Seal an encoder cover to the flat rear plate of a motor, to IP67. The shaft axis is the datum.

The cover's flange is 97 mm square with 8 mm corner radii. At the top a 42 mm wide extension, for a connector, reaches 65.2 mm above the axis; its cavity is 35.8 wide up to 57.4, then 23.2 wide up to 60.7. The cover's main cavity is round, 74 across. Four M4 screws stand on a 76 mm square and clamp with about 3.5 kN each. Round each one the plate has a pad, 8 mm across and 1.6 high, on which the cover must come to rest.

The screw holes in the cover are not sealed, so water can reach the screws. Expect oil mist and roughly 95 °C. One is used per motor, 3,000 a year.

The pads fix the closed gap at 1.6 mm, so a 2 mm sheet is squeezed by 20%. Nitrile stands the oil, and the flat shape is die-cut.

A gasket over the full flange would need too much force to bring the cover down to its pads. I keep only a rim 3.5 wide along the edge. With the corners, that is about 2,000 mm² of rubber; at 2 to 2.5 MPa it takes 4 to 5 kN of the screws' 14.

Water can come down past the screws, so the seal must pass inside them. Each pad has a 9 mm eye, with 3.5 mm of rubber between it and the encoder's room. The outline follows the flange and the connector's extension, where the rim is 3.5 wide at the sides and 4.5 at the top. The inner corners where rim and eyes meet are rounded, so they do not start a tear.

CAD program (build123d, mm):

```python
"""Cover gasket. A rim along the flange's edge, with an eye round each pad that keeps its screw outside the seal."""

from build123d import *

GASKET_GAP = 0.8
JOINT_GASKET_T = 2
PAD_D = 8
COVER_GASKET_W, PAD_EYE_D = 3.5, PAD_D + 1  # narrow, so that the cover's screws can draw it down to the pads
COVER_WALL = 2.5
COVER_FLANGE = 97
COVER_FLANGE_R = 8
COVER_SCREWS = 76
TURRET_W = 40
TURRET_ROOF = 4.5
SIGNAL_TOP = 88
SHELL_H = 19
SHELL_FLANGE_T = 3
SIGNAL_SEAT = SIGNAL_TOP - SHELL_H - SHELL_FLANGE_T - GASKET_GAP


def cover_flange(stock=0.0):
    with BuildSketch() as sketch:
        RectangleRounded(COVER_FLANGE, COVER_FLANGE, COVER_FLANGE_R)
        RectangleRounded(TURRET_W + 2, SIGNAL_SEAT + stock, 1, align=(Align.CENTER, Align.MIN))
    return sketch.sketch


inside, lug = COVER_FLANGE - 2 * COVER_GASKET_W, PAD_EYE_D / 2 + COVER_GASKET_W
with BuildPart() as part:
    with BuildSketch(mode=Mode.PRIVATE) as opening:
        Rectangle(inside, inside)
        RectangleRounded(TURRET_W - 2 * COVER_WALL, SIGNAL_SEAT - TURRET_ROOF, 2, align=(Align.CENTER, Align.MIN))
        with GridLocations(COVER_SCREWS + 2 * lug, COVER_SCREWS + 2 * lug, 2, 2):
            RectangleRounded(4 * lug, 4 * lug, lug, mode=Mode.SUBTRACT)
        fillet(opening.vertices().filter_by(lambda v: abs(max(abs(v.X), abs(v.Y)) - inside / 2) < 0.01), 2)
    with BuildSketch():
        add(cover_flange())
        add(opening.sketch, mode=Mode.SUBTRACT)
        with GridLocations(COVER_SCREWS, COVER_SCREWS, 2, 2):
            Circle(PAD_EYE_D / 2, mode=Mode.SUBTRACT)
    extrude(amount=JOINT_GASKET_T)

result = part.part
```
